The yoke joins a gripper's piston rod to three links and slides 20 mm in an aluminium barrel. Datum: the barrel's axis, level with the link pins.
- Links at -90°, 30° and 150°: 7.9 mm wide, end radius 3.5 mm, on 4 × 16 mm pins at radius 8.5 mm, 4.6 kN each.
- Guides: half-round grooves of 6.36 mm diameter centred on radius 18 mm at -30° and 210°; a wall of 36.96 mm diameter at 90°. One link alone can push 2.2 kN toward the guide opposite, up to 3° off level.
- Rod from below: 10 mm shoulder, spigot 6.47 × 3 mm, M4 thread. The M4 screw's 7 mm hexagon head, 2.8 mm high, is also struck from above by a 4.83 mm stop screw.
- Room: 4.77 mm above the datum, 4.93 mm below.
- -20 to 60 °C; 300 a year.

Room in height settles the thickness at 9.2 mm, and the loads then call for steel: 42CrMo4, milled and blackened. Arms, guides and rod socket are cut in one set-up, so that they run true to each other.

Each arm is 16 mm wide with an 8.1 mm fork. The cheeks are 3.95 mm and bear about 160 MPa from a pressed pin at 4.6 kN.

The lugs are 6.3 mm wide and the shoe has a radius of 18.45 mm, both with 0.03 mm of play. The barrel shrinks on to the steel by about 0.01 mm at -20 °C. A 4.6 mm gap splits each guide into an upper and a lower land. A link's push passes between them, so it does not tilt the yoke, and the pins are driven in through the gaps.

The socket is 6.6 mm, loose on the spigot, which lets the yoke find its guides before the screw is tightened. A 13 mm well sinks the head and admits its spanner.

CAD program (CadQuery, mm):

```python
"""Yoke."""

from math import hypot, radians, sqrt, tan
import cadquery as cq

EDGE = 0.3
JAW_ANGLES = (-90, 30, 150)
POST_ANGLES = tuple(a + 60 for a in JAW_ANGLES)
CHAMBER_D = 37
COAT = 0.02
GUIDE_ANGLES = POST_ANGLES[::2]
GUIDE_R = 18
GUIDE_D = 6.4
LINK_R = 3.5
FORK_W, FORK_GAP = 8.1, 0.3
LINK_PIN_HOLE_D = 3.98
YOKE_PIN_R, ARM_REACH, ARM_W, YOKE_T, CROTCH_R = 8.5, 12.2, 16, 9.2, 2.1
YOKE_TOP, YOKE_BOTTOM, YOKE_EDGE = YOKE_T / 2, -YOKE_T / 2, 0.2
YOKE_FORK_FLOOR = YOKE_PIN_R - LINK_R - FORK_GAP
GUIDE_PLAY = 0.03  # at each coated guide; the body shrinks on to the steel yoke in the cold
LUG_W = GUIDE_D - 2 * (COAT + GUIDE_PLAY)
SHOE_ANGLE, SHOE_R = POST_ANGLES[1], CHAMBER_D / 2 - COAT - GUIDE_PLAY
LAND_GAP, LAND_GAP_FLOOR, LAND_GAP_R = 4.6, 12, 16  # the yoke's pins go in between the lands
PIN_ENTRY_D, PIN_ENTRY_ANGLE = 4.4, 118
SOCKET_L, WELL_D, WELL_L = 3.3, 13, 3  # for the rod's spigot, and for the screw's head and its spanner
PISTON_BORE_D = 6.5
ROD_SCREW_HOLE_D = 4.5
SOCKET_D = PISTON_BORE_D + 0.1  # lets the yoke find its guides before its screw is tightened


def turned(part, angle):
    return part.rotate((0, 0, 0), (0, 0, 1), angle)


def lead_in(width, length):
    """Chamfers the mouth of a fork that runs along X and opens upward at the origin."""
    return (
        cq.Workplane("YZ")
        .polyline([(-width / 2, -EDGE), (width / 2, -EDGE), (width / 2 + EDGE, 0), (-width / 2 - EDGE, 0)])
        .close()
        .extrude(length)
    )


def yoke_blank():
    shoe_side = sqrt(SHOE_R**2 - (LUG_W / 2) ** 2)
    shoe = (
        cq.Workplane("XY", origin=(0, 0, YOKE_BOTTOM))
        .moveTo(0, -LUG_W / 2)
        .lineTo(shoe_side, -LUG_W / 2)
        .threePointArc((SHOE_R, 0), (shoe_side, LUG_W / 2))
        .lineTo(0, LUG_W / 2)
        .close()
        .extrude(YOKE_T)
    )
    arm = cq.Workplane("XY").box(ARM_REACH, ARM_W, YOKE_T, centered=(False, True, True))
    lug = (
        cq.Workplane("XY", origin=(GUIDE_R / 2, 0, YOKE_BOTTOM))
        .slot2D(GUIDE_R + LUG_W, LUG_W)
        .extrude(YOKE_T)
    )
    blank = turned(shoe, SHOE_ANGLE)
    for a in JAW_ANGLES:
        blank = blank.union(turned(arm, a))
    for a in GUIDE_ANGLES:
        blank = blank.union(turned(lug, a))
    return (
        blank.edges("|Z")
        .filter(lambda e: hypot(e.Center().x, e.Center().y) < ARM_REACH)
        .fillet(CROTCH_R)
    )


yoke = yoke_blank().faces("|Z").edges().chamfer(YOKE_EDGE)

# The gap between the two lands of each guide
land_gap = cq.Workplane("XY").cylinder(LAND_GAP, LAND_GAP_R).translate((LAND_GAP_FLOOR + LAND_GAP_R, 0, 0))
for a in POST_ANGLES:
    yoke = yoke.cut(turned(land_gap, a))

# Forks, and their pin holes, spot-faced where drill and pin enter
fork = (
    cq.Workplane("XY")
    .box(ARM_REACH, FORK_W, ARM_W, centered=(False, True, True))
    .union(lead_in(FORK_W, ARM_REACH).translate((0, 0, YOKE_TOP)))
    .translate((YOKE_FORK_FLOOR, 0, 0))
)
pin_hole_l = ARM_W + 4
pin_entry_l = (PIN_ENTRY_D - LINK_PIN_HOLE_D) / 2 / tan(radians(PIN_ENTRY_ANGLE / 2))
pin_hole = (
    cq.Workplane("XY", origin=(YOKE_PIN_R, ARM_W / 2, 0))
    .polyline(
        [
            (0, -pin_hole_l),
            (LINK_PIN_HOLE_D / 2, -pin_hole_l),
            (LINK_PIN_HOLE_D / 2, -pin_entry_l),
            (PIN_ENTRY_D / 2, 0),
            (PIN_ENTRY_D / 2, pin_hole_l),
            (0, pin_hole_l),
        ]
    )
    .close()
    .revolve(360, (0, 0, 0), (0, 1, 0))
)
for a in JAW_ANGLES:
    yoke = yoke.cut(turned(fork, a)).cut(turned(pin_hole, a))

# The screw comes from above, the rod's spigot from below
yoke = (
    yoke.faces(">Z")
    .workplane(origin=(0, 0, 0))
    .cboreHole(ROD_SCREW_HOLE_D, WELL_D, WELL_L)
    .faces("<Z")
    .workplane(origin=(0, 0, 0))
    .cskHole(SOCKET_D, SOCKET_D + 2 * EDGE, 90, SOCKET_L)
)

result = yoke
```
